Four of these boards close the drawer bay of a sideboard, one above the other at 173 mm pitch in an opening 493 wide, and 2,000 are needed a year. Each is fixed to a drawer box whose front wall is 16 thick, by four 4 mm screws from inside that reach 14 mm beyond that wall, at 180 left and right of centre, 40 above and 30 below it. A metal pull sits on the outer face with two M4 screws at 64 centres, 13.5 below the middle; round each screw a 7 mm spigot stands 5 mm into the board. Pulling takes up to 20 N, but a child may hang on the board with 265 N. Humidity swings between 30 and 60%, and the drawers may not bind.

These boards are what people see, so they are solid oak with the grain running across. Width then hardly changes, and 488 mm leaves 2.5 at each end. Height can swell by 1.5%: 170 mm grows by 2.6, which the 3 mm gap to the next board takes up.

At 20 mm thick, the board takes the box screws in 2.8 mm pilots, 16.5 deep, with 3.5 mm left in front so that nothing shows. A hanging child puts about 66 N on each of the four screws if they share the load evenly.

The pull's screws pass through 4.5 mm holes. Each opens at the face into a socket 8 mm wide and 5.5 deep, so the spigot goes right in and the pull sits flat. The board is planed and sawn, and the front edges are rounded to 1.5 mm on the router.

The part in CadQuery (millimetres):

```python
"""Drawer front."""

import cadquery as cq

BOARD = 20
EASE = 1.5
PILOT = 16.5
BASE_PILOT_D = 2.8
BOLT_HOLE = 4.5
FRONT_W = 488
FRONT_H = 170
FRONT_SCREWS = [(x, y) for x in (-180, 180) for y in (-30, 40)]
PULL_H = 40
PULL_CENTRES = 64
BOSS_Y = 6.5
SPIGOT_D = 7
SPIGOT = 5
PULL_HOLES = [(s * PULL_CENTRES / 2, BOSS_Y - PULL_H / 2) for s in (-1, 1)]
SOCKET_D, SOCKET = SPIGOT_D + 1, SPIGOT + 0.5


def make_drawer_front():
    pilots = (
        cq.Workplane("XY")
        .pushPoints(FRONT_SCREWS)
        .circle(BASE_PILOT_D / 2)
        .extrude(PILOT)
    )
    return (
        cq.Workplane("XY")
        .box(FRONT_W, FRONT_H, BOARD, centered=(True, True, False))
        .faces(">Z")
        .edges()
        .fillet(EASE)
        .faces(">Z")
        .workplane(origin=(0, 0, BOARD))
        .pushPoints(PULL_HOLES)
        .cboreHole(BOLT_HOLE, SOCKET_D, SOCKET)
        .cut(pilots)
    )


result = make_drawer_front()
```
